- Holds the outer bushes of two gear spindles inside the drawn sheet-steel gear cover of a hand chain hoist.
- Datum: the point midway between the spindles. The bushes are 22.07 mm outside, pressed in at (±44, 0), and 5.7 mm long behind a 1.5 mm flange.
- It lies on the cover's flat end, which is 141 × 53 mm inside its rounded edge. The cover is 2.5 mm thick.
- From that end to the gears there is 7.8 mm, bush flange included.
- Each bush presses with about 6.5 kN at the rated load and 26 kN at four times. The two forces point opposite ways.
- Greased inside, painted outdoors gear. It stays in the cover for life.
- Quantity: 6,000 a year.

The 2.5 mm cover is too thin to seat a 5.7 mm bush, so a separate plate does it. The room of 7.8 mm, less the 1.5 mm flange, allows 6.3 mm. I take 6 mm sheet.

At four times the load the seat sees 26,000/(22 × 5.7) = 207 MPa, which S355 bears. S355 also welds well to the cover, and a weld fits a plate that never comes out.

The outline is a plain slot shape, 128 × 40 mm: a 20 mm radius round each seat, joined by straight sides. That leaves 9 mm of metal round each bore and keeps the plate on the flat of the cover, clear of its rounded edge. The middle stays solid, since nothing passes through it, and ties the two opposed forces together.

The blank is stamped, then both seats are milled so that their 88 mm spacing and press fit are true.

The part in FreeCAD (millimetres):

```python
"""Bearing plate. Welded into the gear cover, it seats the outer bushes of both compound gears."""

import FreeCAD as App
import Part
from FreeCAD import Vector

PLATE_T = 6
BUSH_WALL = 3
SPINDLE_D = 16
BEARING_PLATE_R = 20
CENTRES = 44
BEARING_SEATS = [(-CENTRES, 0), (CENTRES, 0)]
SPINDLE_SEAT = SPINDLE_D + 2 * BUSH_WALL

bottom_left = Vector(-CENTRES, -BEARING_PLATE_R, 0)
bottom_right = Vector(CENTRES, -BEARING_PLATE_R, 0)
top_right = Vector(CENTRES, BEARING_PLATE_R, 0)
top_left = Vector(-CENTRES, BEARING_PLATE_R, 0)
outline = Part.Wire([
    Part.LineSegment(bottom_left, bottom_right).toShape(),
    Part.Arc(bottom_right, Vector(CENTRES + BEARING_PLATE_R, 0, 0), top_right).toShape(),
    Part.LineSegment(top_right, top_left).toShape(),
    Part.Arc(top_left, Vector(-CENTRES - BEARING_PLATE_R, 0, 0), bottom_left).toShape(),
])
plate = Part.Face(outline).extrude(Vector(0, 0, PLATE_T))

for x, y in BEARING_SEATS:
    plate = plate.cut(Part.makeCylinder(SPINDLE_SEAT / 2, PLATE_T + 2, Vector(x, y, -1)))

result = plate
Part.show(result)
```
